This shaft turns with a crawler's wheel and takes its drive from a sprocket outside the fork. From the wheel's mid-plane, positive toward the sprocket, two 12 mm bearings lie at -23 to -17 and 18.5 to 24.5 mm, the wheel's hub at -17 to 13, a loose spacer at 24.5 to 30, and the sprocket at 30 to 46. Hub and sprocket have bores of 12.03 and 12 mm and 4 mm keys, 20 mm long at 0 and 12 mm long at 38; an M4 screw with a washer must draw the sprocket tight. The tread pushes with 970 N at 0, and the chain pulls across that with up to 750 N at 38; the torque between them reaches 10.5 N·m. It works in rain, and we need 24 a year.

Rain and bearing seats call for stainless steel, and 303 turns well. Both journals are turned in one holding, so they share an axis.

The only large step is a 14.5 mm collar from 13 to 18.5 mm. It parts the hub from the rear bearing and stops both. Everything else slides on from its own end. The sprocket's seat is 0.03 mm smaller than the journals. The shaft ends at 45.5 mm, half a millimetre inside the sprocket's face, so the washer clamps the sprocket and not the shaft. The M4 hole is 11 mm deep.

The weakest section is the wheel's keyway, 2.5 mm deep. The tread bends it with 10 N·m and the chain with 6 N·m at right angles, together 11.7 N·m. Over about 132 mm³ that is 89 MPa. With 35 MPa of shear from the torque it comes to about 107 MPa, well below the steel's yield of over 200 MPa. But the shaft turns under these loads, so the bending reverses at every turn, and fatigue sets the margin. On the full 12 mm section, 170 mm³, the bending is 69 MPa, and the keyway's ends about double it, to 138 MPa. Turned 303 bears about 200 MPa of such bending, so the axle holds with a factor of about 1.4.

The part in CadQuery (millimetres):

```python
"""Axle."""

import cadquery as cq

WIDTH = 50  # of the fork; the axle starts level with its front face
LEAD_IN = 0.5
HUB_W = 26
HUB_BOSS_L = 4
AXLE_D = 12
SLIP = 0.03  # taken off the shaft under a sprocket
SHOULDER_D = 14.5
COLLAR_L = 5.5
BEARING_W = 6
KEY_B = 4
KEYWAY_SHAFT = 2.5
WHEEL_KEY_L, SPROCKET_KEY_L = 20, 12
END_TAP_DEPTH = 11
END_GAP = 0.5
CHAIN_Y = 38
SPROCKET_L = 16
REAR = WIDTH / 2
BEARING_Y = (-HUB_W / 2 - HUB_BOSS_L - BEARING_W, HUB_W / 2 + COLLAR_L)  # their front faces
SHAFT_END = CHAIN_Y + SPROCKET_L / 2 - END_GAP


def shaft_keyway(z):
    """The floor of a keyway in a shaft along Z; it opens toward +X."""
    return cq.Plane(origin=(AXLE_D / 2 - KEYWAY_SHAFT, 0, z), xDir=(0, 0, 1), normal=(1, 0, 0))


def axle_profile():
    """Radius and place along the axle, from its front end: journal and wheel seat, collar, rear journal, sprocket seat."""
    r, collar, seat = AXLE_D / 2, SHOULDER_D / 2, (AXLE_D - SLIP) / 2
    return [(r - LEAD_IN, -REAR), (r, LEAD_IN - REAR), (r, HUB_W / 2), (collar, HUB_W / 2), (collar, BEARING_Y[1]), (r, BEARING_Y[1]),
            (r, REAR + 1), (seat, REAR + 2), (seat, SHAFT_END - LEAD_IN), (seat - LEAD_IN, SHAFT_END)]


axle = (
    cq.Workplane("XZ")
    .polyline([(0, -REAR), *axle_profile(), (0, SHAFT_END)])
    .close()
    .revolve(360, (0, 0, 0), (0, 1, 0))
)
for z, length in ((0, WHEEL_KEY_L), (CHAIN_Y, SPROCKET_KEY_L)):
    axle = axle.cut(cq.Workplane(shaft_keyway(z)).slot2D(length, KEY_B).extrude(KEY_B))
axle = axle.faces(">Z").workplane().hole(4, END_TAP_DEPTH)

result = axle
```
